- Joins two level steel plates, so that a robot arm can hang from a ceiling frame; 2 a year.
- Datum: centre of the lower plate's upper face. The upper plate's underside is 188 mm above it.
- The lower plate is 204 mm square and 14 mm thick. The arm pulls on it through four M8 screws on a 150 mm square.
- Loads from the arm at full speed with its heaviest tool: 400 N down, 600 N·m bending, 137 N·m twisting.
- Tilt under bending may move the arm's tip, 450 mm out, by no more than 0.05 mm.
- A junction box, 110 mm wide, hangs on the left side by two M5 screws, 35 mm up and 48 mm to each side of the centre.
- Moving parts pass outside a radius of 130 mm.

Stiffness and the screw pattern decide this part, because the stresses are tiny. A 150 mm square tube brings its corners within 5 mm of the four M8 centres, so the pull goes almost straight up the walls and hardly bends the lower plate. Its corners reach a radius of 101 mm, well inside 130.

With a 6 mm wall, I = (150⁴ − 138⁴)/12 = 12.0 × 10⁶ mm⁴. The 600 N·m then gives about 3.8 MPa. The tilt is 600,000 × 188 / (210,000 × 12.0 × 10⁶) = 0.000045 rad, or 0.02 mm at the arm's tip.

S235 tube is sawn square to 188 mm and welded to both plates. The lower weld runs over the four M8 holes, whose edges are only 1 mm from the tube's corners, so these holes are drilled and tapped from below after welding. The wall also gives the two M5 threads 6 mm of length, so the junction box needs no nuts inside a closed tube. Its 126 mm flat takes the 110 mm box.

CAD program (CadQuery, mm):

```python
"""Pedestal tube."""

import cadquery as cq

GRID = 45
TOP_RAIL_Z = 2015
ARM_TOP = 1434
BASE_TOP = 322
HANGER = (480, 310, 12)
PEDESTAL = 150
PEDESTAL_WALL = 6
PEDESTAL_FOOT_T = 14
PEDESTAL_H = TOP_RAIL_Z - GRID - HANGER[2] - ARM_TOP - BASE_TOP - PEDESTAL_FOOT_T
JUNCTION_BOLTS = [(-48, 35), (48, 35)]


def rounded_bar(side, radius):
    """A square bar with rounded corners, as tall as the pedestal."""
    return cq.Workplane("XY").rect(side, side).extrude(PEDESTAL_H).edges("|Z").fillet(radius)


bolt_holes = (
    cq.Workplane("YZ", origin=(-PEDESTAL / 2, 0, 0))
    .pushPoints(JUNCTION_BOLTS)
    .circle(5 / 2)
    .extrude(PEDESTAL_WALL)
)

tube = (
    rounded_bar(PEDESTAL, 2 * PEDESTAL_WALL)
    .cut(rounded_bar(PEDESTAL - 2 * PEDESTAL_WALL, PEDESTAL_WALL))
    .cut(bolt_holes)
)

result = tube
```
